- Surround for the lid, stop button and camera deck on top of a robot mower. It hides the top of the housing and keeps the lid's hinge pins in their slots.
- Datum: centreline x, drive axle y, lawn z.
- Housing top: flat at z 228, 257 mm wide, from y -63 to 438, open to screws from below at (±96, 64), (±96, 225) and (±88, 345).
- Lid, button and deck together fill x ±67, y -36 to 385. The tops of lid and deck rise in a bow from z 241 at the tail to z 254; the button, at y -31 to 6, stands above it, to z 251.
- Hinge pins: 5 mm across, axis at y 265, z 247, out to x ±74, in slots that are open upward and whose wall toward the tail ends 1.3 mm below the axis. They must turn freely.
- Yearly need: 50,000.
- Low branches scrape over it with up to 160 N. Sun, rain and a garden hose.

The frame is a trim ring with a double-curved top, moulded in PC-ABS and painted. Walls of 3 mm suffice at the rim, as it hangs only about 1 mm above the housing and rests on it when pressed. Round the opening they do not suffice alone: but for the hinge, the inner edge would have nothing under it, and 160 N midway between two posts, 28 mm inside their line, would twist the skin until the edge sank by some 10 mm. Beside a post, the same push would bend the post, which is 7 mm across, with up to 137 MPa, where PC-ABS bears about 50. So a wall about 2 mm thick hangs from the opening's edge, at the sides and both ends, and stops 1 mm above the housing, as the rim does. The edge sinks by that 1 mm and then rests, which bends even the shortest post, 13 mm long, with only some 22 MPa (2300 MPa × 3.5 / (13 × 28)). On each side the wall is left out from y 220 to 275, to clear the hinge pins and their slots. There the skin bridges the 38 mm from the wall to the keeper above the pin, and a strip of it 25 mm wide bears the push with 41 MPa (6 × 160 × 38 / 4 / (25 × 3²)).

Its opening, 136 × 423 mm, leaves about 1 mm round the lid. The inner edge follows the same bow as the lid, and from there the surface falls to the housing's edge, at the front to 11 mm short of it, so branches slide over it. Six posts stand on the housing's top and are cored 11.5 mm deep for screws from below. Nothing shows. A branch bears on one spot, so the nearest screw may have to take nearly all of the 160 N. A 3.5 × 13 screw, through 5 mm of housing and seal, has about 5 mm of full thread in its post, which holds some 800 N (half of π × 3.5 × 5 mm² × 29 MPa). That suffices only with the wall round the opening: without it, 160 N on the inner edge beside a post, 24.5 mm from the rim of the post's foot, would pry at the screw, 3.5 mm from that rim, with up to 1120 N. With it, the post takes some 26 N of the push before the edge rests, and the screw some 180 N.

Two keepers hang from the underside at x ±70 and end 0.2 mm above the hinge pins. The pins turn freely and leave their slots only when the lid is forced past its stop, and the hinge needs no part of its own to hold it.

The part in FreeCAD (millimetres):

```python
"""Top frame."""

import math

import FreeCAD as App
import Part
from FreeCAD import Vector

THIN = 3
DRAFT, CORE_DRAFT = 1, 0.6
PILOT = {2.9: 2.3, 3.5: 2.8, 4.2: 3.3}  # cored holes for thread-forming screws
FRAME = [
    ((0, -63, 236), (0, -53, 239.5), (0, -31, 241), 0.5),
    ((37, -63, 236), (33, -53, 239.5), (26, -31, 241), 0.5),
    ((73, -62, 236), (65, -52, 239.5), (48, -31, 241), 0.5),
    ((103, -50, 235), (87, -42, 239.5), (59, -26, 241.5), 0.5),
    ((122, -20, 235), (99, -16, 240.5), (62, -9, 242.5), 0.5),
    ((127, 28, 234), (102, 28, 241.5), (62, 28, 244.5), 0.5),
    ((127, 95, 233), (103, 95, 244.5), (62, 95, 248), 0.5),
    ((127, 170, 232), (103, 170, 247), (62, 170, 250.5), 0.5),
    ((127, 248, 232), (103, 246, 249), (62, 243, 252.5), 0.5),
    ((126, 318, 232), (103, 313, 250), (62, 304, 253.5), 0.5),
    ((116, 372, 232), (96, 363, 250), (60, 349, 254), 0.5),
    ((90, 408, 232), (76, 395, 250), (48, 373, 254), 0.5),
    ((49, 424, 232), (42, 408, 250), (26, 380, 254), 0.5),
    ((0, 427, 232), (0, 410, 250), (0, 380, 254), 0.5),
]
FRAME_FOOT, FRAME_SCREWS = 229, [(96, 64), (96, 225), (88, 345)]
OPENING_X, OPENING_Y = 68, (-37, 386)  # the frame's opening, which lid, stop button and camera deck fill
CROWN_Z = (241, 254)  # the top rises in a bow from one end of the opening to the other
CANOPY_Z = 228
LID_RIM = 6
HINGE_Y = 265
HINGE_D = 5
EDGE_WALL, HINGE_ROOM = 2, (220, 275)  # the wall that hangs from the opening's edge, and where along y it is left out


def tan(angle):
    return math.tan(math.radians(angle))


def both(points):
    """Places on the right, and their mirror images."""
    return [(side * p[0], *p[1:]) for p in points for side in (1, -1)]


def mirrored(shape):
    return shape.mirror(Vector(0, 0, 0), Vector(1, 0, 0))


def oblong(x, y0, y1, z, r=(0, 0), grow=0, at=0):
    """A wire at height z, from -x to x about at, and from y0 to y1; r may differ at the two ends; grow moves all its edges outward."""
    x, y0, y1 = x + grow, y0 - grow, y1 + grow
    r0, r1 = [radius + grow if radius else 0 for radius in r]
    corners = [Vector(at + x, y0, z), Vector(at + x, y1, z), Vector(at - x, y1, z), Vector(at - x, y0, z)]
    bends = []
    for k, (p, radius) in enumerate(zip(corners, (r0, r1, r1, r0))):
        a, b = (p - corners[k - 1]).normalize(), (corners[(k + 1) % 4] - p).normalize()
        middle = p + (b - a) * (radius * (1 - math.sqrt(0.5)))
        bends.append((p - a * radius, middle, p + b * radius, radius))
    edges = []
    for k, (start, middle, end, radius) in enumerate(bends):
        edges.append(Part.LineSegment(bends[k - 1][2], start).toShape())
        if radius:
            edges.append(Part.Arc(start, middle, end).toShape())
    return Part.Wire(edges)


def prism(x, y0, y1, z0, z1, draft=DRAFT, r=(0, 0), grow=0, at=0):
    """An oblong carried from z0 to z1; it narrows on the way by its draft."""
    narrowed = grow - abs(z1 - z0) * tan(draft)
    return Part.makeLoft([oblong(x, y0, y1, z0, r, grow, at), oblong(x, y0, y1, z1, r, narrowed, at)], True, True)


def pin(d, z0, z1, at=(0, 0), draft=0.7):
    """Round, d across at z1, and wider toward z0, above it, by its draft."""
    h = z0 - z1
    return Part.makeCone(d / 2, d / 2 + h * tan(draft), h, Vector(*at, z1))


def pilot(screw, mouth, floor, at):
    """The cored hole for a thread-forming screw, with its lead-in."""
    r = PILOT[screw] / 2 + 0.05
    lead_in = Part.makeCone(r + 0.4, r, 0.6, Vector(*at, mouth))
    core = Part.makeCone(r, r - (floor - mouth) * tan(CORE_DRAFT), floor - mouth - 0.6, Vector(*at, mouth + 0.6))
    return lead_in.fuse(core)


def bow(a, b, c):
    return [a * (1 - t) ** 2 + b * (2 * t * (1 - t)) + c * (t * t) for t in (0.25, 0.5, 0.75, 1)]


def ribs(stations, foot, inset):
    """The points of a skin, rib by rib: foot, hem, flank, shoulder, deck, inner edge and ledge, moved inward by inset."""
    grid = []
    for *points, sharp in stations:
        hem, shoulder, edge = [Vector(*p) for p in points]
        way = (edge - hem).normalize()
        inward = Vector(edge.x - shoulder.x, edge.y - shoulder.y, 0).normalize()
        flank = (shoulder - way * ((shoulder - hem).Length / 2)) * (1 - sharp) + (hem + shoulder) * (sharp / 2)
        deck = shoulder + way * ((edge - shoulder).Length / 2)
        grid.append([hem, *bow(hem, flank, shoulder), *bow(shoulder, deck, edge), edge + inward * 12])
    for i, rib in enumerate(grid):
        if 0 < i < len(grid) - 1:
            before, after = grid[i - 1][-1], grid[i + 1][-1]
            out = Vector(after.y - before.y, before.x - after.x, 0).normalize()
        else:
            out = Vector(0, 1 if i else -1, 0)
        rib[:0] = [Vector(rib[0].x, rib[0].y, foot) + out * ((rib[0].z - foot) * tan(1.5))]
    curves = [half_ring([rib[j] for rib in grid]) for j in range(len(grid[0]))]
    moved = []
    for i, rib in enumerate(grid):
        moved.append([])
        for j, p in enumerate(rib):
            along = curves[j].derivative1At(float(i))
            a, b = [along.cross(rib[k + 1] - rib[k]).normalize() for k in (max(j - 1, 0), min(j, len(rib) - 2))]
            q = p - (a + b) * (inset / (1 + a.dot(b)))
            moved[-1].append(Vector(q.x, q.y, foot) if j == 0 else q)
    return moved


def half_ring(points):
    """A cubic spline that passes the points at the parameters 0, 1, 2..., and sets out and arrives along x."""
    last = len(points) - 1
    start, end = Vector(points[1].x, 0, 0), Vector(-points[-2].x, 0, 0)
    # The inner poles d follow from d[k - 1] + 4 d[k] + d[k + 1] = 6 points[k]
    diagonal = [2.0] + [4.0] * (last - 1) + [2.0]
    d = [points[0] * 3 + start] + [p * 6 for p in points[1:-1]] + [points[-1] * 3 - end]
    for k in range(1, last + 1):
        d[k] = d[k] - d[k - 1] * (1 / diagonal[k - 1])
        diagonal[k] -= 1 / diagonal[k - 1]
    d[last] = d[last] * (1 / diagonal[last])
    for k in range(last - 1, -1, -1):
        d[k] = (d[k] - d[k + 1]) * (1 / diagonal[k])
    poles = [points[0], points[0] + start * (1 / 3), *d[1:-1], points[-1] - end * (1 / 3), points[-1]]
    curve = Part.BSplineCurve()
    curve.buildFromPolesMultsKnots(poles, [4] + [1] * (last - 1) + [4], [float(k) for k in range(last + 1)], False, 3)
    return curve.toShape()


def hull(stations, foot, inset=0, top=270):
    """The solid under a skin; inside the ledge it rises to a flat top, which the opening takes away."""
    grid = ribs(stations, foot, inset)
    rings = [half_ring([rib[j] for rib in grid]) for j in range(len(grid[0]))]
    rings.append(half_ring([Vector(rib[-1].x * 0.9, 170 + (rib[-1].y - 170) * 0.95, top - inset) for rib in grid]))
    faces = []
    for a, b in ((0, 1), (1, 5), (5, 9), (9, 10), (10, 11)):
        faces += Part.makeLoft([Part.Wire([e]) for e in rings[a:b + 1]], False, b - a == 1, False, 8).Faces
    caps = [Part.Face(Part.Wire([e, mirrored(e)])) for e in (rings[0], rings[-1])]
    skin = Part.makeCompound(faces + [mirrored(f) for f in faces] + caps)
    skin.sewShape()
    return Part.Solid(skin.Shells[0])


def frame_body(inset=0):
    return hull(FRAME, FRAME_FOOT - 3 - inset, inset)


def crown_z(y):
    return CROWN_Z[1] - (CROWN_Z[1] - CROWN_Z[0]) * ((OPENING_Y[1] - y) / (OPENING_Y[1] - OPENING_Y[0])) ** 2


HINGE_Z = crown_z(HINGE_Y) - LID_RIM


def opening(z0, z1, draft, grow=0, y0=OPENING_Y[0], y1=OPENING_Y[1], r=(12, 28)):
    return prism(OPENING_X, y0, y1, z0, z1, draft, r, grow)


part = frame_body().cut(frame_body(THIN))
inside = [pin(2 * 3.5, 260, CANOPY_Z, p, 0.7) for p in both(FRAME_SCREWS)]
inside += [prism(1.5, HINGE_Y - 7, HINGE_Y + 2, 255, HINGE_Z + HINGE_D / 2 + 0.2, at=s * (OPENING_X + 2)) for s in (1, -1)]  # keepers of the lid's pins
# The wall round the opening, behind the hinge and before it; the opening's cut gives it its inner face
ends = (
    opening(260, FRAME_FOOT, 0.5, EDGE_WALL + 0.2, y1=HINGE_ROOM[0] - EDGE_WALL, r=(12, 0)),
    opening(260, FRAME_FOOT, 0.5, EDGE_WALL + 0.2, y0=HINGE_ROOM[1] + EDGE_WALL, r=(0, 28)),
)
inside += [end.cut(opening(200, 300, 0, -2)) for end in ends]
part = part.cut(Part.makeBox(400, 600, FRAME_FOOT - 200, Vector(-200, -100, 200)))
middle = frame_body(THIN / 2)
part = part.fuse([solid for shape in inside for solid in middle.common(shape).Solids]).removeSplitter()
part = part.cut([opening(CANOPY_Z, 300, 0.5, 0.2), *(pilot(3.5, CANOPY_Z, CANOPY_Z + 11.5, p) for p in both(FRAME_SCREWS))])

result = part.removeSplitter()
Part.show(result)
```
